- Carries motor, gears and axle under a floor robot's deck; gears run outside the right wall.
- Datum: middle of the mounting face, 61 above the floor. Positions are forward/down, mm.
- Deck screws: M3, on 51 (lengthwise) × 20.
- Axle (0, 33.5): two flanged bushes, 8 outside.
- Idler pins (-13.2, 24.1) and (-15.0, 39.0): pressed in, 4 diameter at the right, 3 at the left. Gears of module 0.5 need true centres.
- Motor (-0.1, 18.0): 25 long, 20.1 × 15.1 with flats level, front boss 6.1. It goes in from the left with its 6.1 pinion fitted. A strap with two M2 screws, 27 apart, holds it flush with the left outer face.
- Load: 80 N on a wheel, 85 from the centre.
- 30 a year.

The shafts need support on both sides, so the frame is a U of 2 mm aluminium, cut flat and folded. Folding alone wouldn't line up the walls. The shaft holes are therefore drilled and reamed afterwards, through both walls at once.

The motor sets the width: 25 mm from the right wall's inner face to the left wall's outer face, plus 2 mm, makes 27. The left wall has a window 0.3 mm larger than the motor, whose flats stop it turning. The right wall has a 6.2 mm hole that centres the boss and lets the pinion through.

The walls are 38 long and 44 high, which leaves 17 mm to the floor and about 2 mm of metal beside the rear pin. Cross ears at both ends of the top carry the deck screws.

With 80 N on one wheel, the nearer bush sees about 80 × 97.5 / 25 = 310 N, or 20 MPa on its 8 × 2 mm seat. How far the ears twist under that blow is still to be tested.

The part in CadQuery (millimetres):

```python
"""Gearbox frame. A U of sheet aluminium: motor and pinion slide in through the left wall and centre in the right one, which carries the gears outside."""

import math
import cadquery as cq

DECK_UNDER = 61
M3_HOLE = 3.2
TYRE_D = 55
AXLE_X, AXLE_Z = 23, TYRE_D / 2
MODULE = 0.5
MOTOR_TEETH, PINION_TEETH, WHEEL_TEETH, OUTPUT_TEETH = 10, 12, 48, 52
STAGES = [(OUTPUT_TEETH, PINION_TEETH, 200), (WHEEL_TEETH, PINION_TEETH, 83), (WHEEL_TEETH, MOTOR_TEETH, 25)]  # from the axle to the motor: wheel, pinion, way to the pinion
FRAME_T, FRAME_BEND_R = 2, 2
FRAME_L, FRAME_W, FRAME_H, FRAME_CORNER = 38, 27, 44, 3
EAR_L, EAR_PITCH, EAR_Y = 9, 51, 10
WINDOW_PLAY = 0.3
BUSH_D = 8
PIN_BODY_D = 4
PIN_D = 3
MOTOR_D = 20.1
MOTOR_FLATS = 15.1
MOTOR_BOSS_HOLE = 6.2
STRAP_PITCH = 27


def polar(radius, degrees):
    return radius * math.cos(math.radians(degrees)), radius * math.sin(math.radians(degrees))


def gear_train():
    """x and z of axle, second cluster, first cluster and motor."""
    spots = [(AXLE_X, AXLE_Z)]
    for wheel, pinion, angle in STAGES:
        dx, dz = polar(MODULE * (wheel + pinion) / 2, angle)
        spots.append((spots[-1][0] + dx, spots[-1][1] + dz))
    return spots


AXLE_AT, SECOND_AT, FIRST_AT, MOTOR_AT = gear_train()


def in_frame(spot):
    """x and z of a shaft, from the middle of the frame's top."""
    return spot[0] - AXLE_X, spot[1] - DECK_UNDER


def motor_section(larger=0):
    return (
        cq.Sketch()
        .circle((MOTOR_D + larger) / 2)
        .rect(2 * MOTOR_D, MOTOR_FLATS + larger, mode="i")
    )


def frame_top():
    """The flat of the frame's top, with a cross ear and two holes at each end."""
    ears = (
        cq.Workplane("XY")
        .rarray(EAR_PITCH, 1, 2, 1)
        .rect(EAR_L, 2 * EAR_Y + EAR_L)
        .extrude(-FRAME_T)
        .edges("|Z")
        .fillet(FRAME_CORNER)
    )
    holes = (
        cq.Workplane("XY")
        .rarray(EAR_PITCH, 2 * EAR_Y, 2, 2)
        .circle(M3_HOLE / 2)
        .extrude(-FRAME_T)
    )
    return (
        cq.Workplane("XY")
        .rect(EAR_PITCH, FRAME_W - 2 * (FRAME_BEND_R + FRAME_T))
        .extrude(-FRAME_T)
        .union(ears)
        .cut(holes)
    )


window, top = motor_section(WINDOW_PLAY), frame_top()

inside = (
    cq.Workplane("XY", origin=(0, 0, -FRAME_T))
    .rect(FRAME_L, FRAME_W - 2 * FRAME_T)
    .extrude(-(FRAME_H - FRAME_T))
    .edges("|X and >Z")
    .fillet(FRAME_BEND_R)
)
frame = (
    cq.Workplane("XY")
    .rect(FRAME_L, FRAME_W)
    .extrude(-FRAME_H)
    .edges("|X and >Z")
    .fillet(FRAME_BEND_R + FRAME_T)
    .edges("|Y and <Z")
    .fillet(FRAME_CORNER)
    .cut(inside)
    .union(top)
)

# through both walls in line
shafts = (
    cq.Workplane("XZ")
    .pushPoints([in_frame(AXLE_AT)])
    .circle(BUSH_D / 2)
    .pushPoints([in_frame(FIRST_AT), in_frame(SECOND_AT)])
    .circle(PIN_D / 2)
    .extrude(FRAME_W, both=True)
)

# left wall
motor_window = (
    cq.Workplane("XZ")
    .center(*in_frame(MOTOR_AT))
    .placeSketch(window)
    .extrude(-FRAME_W)
)
strap_holes = (
    cq.Workplane("XZ")
    .center(*in_frame(MOTOR_AT))
    .rarray(STRAP_PITCH, 1, 2, 1)
    .circle(1)  # M2
    .extrude(-FRAME_W)
)

# right wall
right_holes = (
    cq.Workplane("XZ")
    .pushPoints([in_frame(MOTOR_AT)])
    .circle(MOTOR_BOSS_HOLE / 2)
    .pushPoints([in_frame(FIRST_AT), in_frame(SECOND_AT)])
    .circle(PIN_BODY_D / 2)
    .extrude(FRAME_W)
)

result = frame.cut(shafts).cut(motor_window).cut(strap_holes).cut(right_holes)
```
